- Tells the controller of an embroidery machine, once a turn, where the main shaft stands.
- Shaft: 15 mm, up to 1,200 rpm. All radii are from its axis.
- Carrier: the flat front face of an aluminium dial, 110 mm across, which is fixed to the shaft. It has two tapped M3 holes, 25 mm to each side of the axis.
- Room: the machine arm's side walls stand 61 mm to each side of the axis.
- Sensor: a fork-shaped light barrier on the floor below. Its slot is 3 mm wide, from 1 mm behind the dial's face to 2 mm in front of it. The fork's tips reach up to a radius of 56.5 mm, and the slot's bottom lies at 63 mm.
- The light must pass once a turn and be blocked otherwise.
- Oil mist and lint.
- 200 a year.

The dial's rim, at a radius of 55 mm, cannot reach the light barrier, so a thin disc has to stand out beyond it. At 120 mm across it dips 3.5 mm into the fork, and stays 3 mm off the slot's bottom and 1 mm off the arm's walls. One millimetre of sheet leaves 1 mm of air on each side.

In many forks of this kind the middle of the beam lies about 2.5 mm below the tips. A disc 118 mm across would cover only that much, and leave half of the beam open; this one reaches 1 mm past the middle. The walls leave no room for a larger one.

It is not yet sure that the disc blocks all the light. Before it is cut, the beam's place must be read from the sensor's data sheet. If the beam reaches more than 3 mm below the tips, another sensor is needed; the last 0.5 mm of the disc's dip is kept for play and for the sensor's height.

A slot 2 mm wide, cut in from the rim to a radius of 55 mm, lets the light through. At the fork that is about 2 degrees of the turn, or 0.27 ms at 1,200 rpm.

I laser cut it from DC01 and zinc plate it against rust; the outline needs no other work. The 15.3 mm bore clears the shaft, and two M3 screws, 25 mm to each side of the axis, hold the disc flat on the dial.

The part in build123d (millimetres):

```python
"""Zero disc. The shaft's axis is z, and the face at z = 1 lies on the dial."""

from collections import namedtuple
from build123d import *

RIGHT = (1, 0, 0)
FRONT = (0, -1, 0)
BACK = (0, 1, 0)
UP = (0, 0, 1)
DIAL_Y = 266
SHAFT_Z = 185
SHAFT_D = 15
BUTTON = "Button screw"
SUNK = "Countersunk screw"
CLEARANCE = {2.9: 3.4, 3: 3.4, 4: 4.5, 5: 5.5, 6: 6.6, 8: 9, 10: 11}
Pattern = namedtuple("Pattern", "kind d length grip seats")


def screws(kind, d, length, grip, way, points, mirrored=False):
    """Screws whose heads bear at the points and look along way; grip is what they pass before their thread."""
    seats = [(p, way) for p in points]
    return Pattern(kind, d, length, grip, seats + [((-p[0], *p[1:]), (-w[0], *w[1:])) for p, w in seats if mirrored])


DISC_Y = DIAL_Y - 11
DISC_SCREWS = screws(BUTTON, 3, 6, 1, FRONT, [(25, DISC_Y, SHAFT_Z)], True)
CUT = Mode.SUBTRACT
HERE = Location()
ALONG = {"x": RIGHT, "y": BACK, "z": UP}
HANGING = (Align.CENTER, Align.CENTER, Align.MAX)


def on(point, way=UP, x=None):
    """A place whose z looks along way."""
    return Plane(point, x_dir=x or (BACK if abs(way[0]) > 0.9 else RIGHT), z_dir=way).location


def across(axis, at):
    """The sketch plane square to an axis: (y, z) for x, (x, z) for y, (x, y) for z."""
    return {"x": Plane.YZ.offset(at), "y": Plane.XZ.offset(-at), "z": Plane.XY.offset(at)}[axis]


def outline(points, plane):
    """A sketch through the points; a third number rounds that corner."""
    if sum(a[0] * b[1] - a[1] * b[0] for a, b in zip(points, [*points[1:], points[0]])) < 0:
        points = points[::-1]
    with BuildSketch(plane) as sketch:
        Polygon(*[p[:2] for p in points], align=None)
        for u, v, radius in (p for p in points if len(p) > 2 and p[2]):
            fillet(sketch.vertices().sort_by_distance((u, v, 0))[0], radius)
    return sketch.sketch


def rect(u0, u1, v0, v1, radius=0):
    return [(u0, v0, radius), (u1, v0, radius), (u1, v1, radius), (u0, v1, radius)]


def prism(axis, start, end, points, mode=Mode.ADD):
    extrude(outline(points, across(axis, min(start, end))), abs(end - start), dir=ALONG[axis], mode=mode)


def block(x0, x1, y0, y1, z0, z1, mode=Mode.ADD):
    prism("z", z0, z1, rect(x0, x1, y0, y1), mode)


def rod(axis, start, end, d, centres=((0, 0),), mode=Mode.ADD):
    with BuildSketch(across(axis, min(start, end))) as sketch:
        with Locations(*centres):
            Circle(d / 2)
    extrude(sketch.sketch, abs(end - start), dir=ALONG[axis], mode=mode)


def bore(axis, start, end, d, centres=((0, 0),)):
    rod(axis, start, end, d, centres, CUT)


def drill(places, d, depth):
    with Locations(*places):
        Cylinder(d / 2, depth, align=HANGING, mode=CUT)


def seats(pattern, down=0, at=HERE):
    return [at.inverse() * on(p, w) * Pos(0, 0, -down) for p, w in pattern.seats]


def clear(*patterns, at=HERE):
    """Clearance holes."""
    for s in patterns:
        drill(seats(s, 0, at), CLEARANCE[s.d], s.grip)
        if s.kind == SUNK:
            with Locations(*seats(s, 0, at)):
                Cone(s.d / 2, 1.13 * s.d, 0.63 * s.d, align=HANGING, mode=CUT)


def on_shaft(y, z=SHAFT_Z, x=0, way=BACK):
    return on((x, y, z), way)


with BuildPart() as p:
    rod("z", 0, 1, 120)  # dips 3.5 into the fork, and stays 1 off the arm's walls
    bore("z", 0, 1, SHAFT_D + 0.3)
    block(-1, 1, 55, 61, 0, 1, CUT)
    clear(DISC_SCREWS, at=on_shaft(DISC_Y))

result = p.part
```
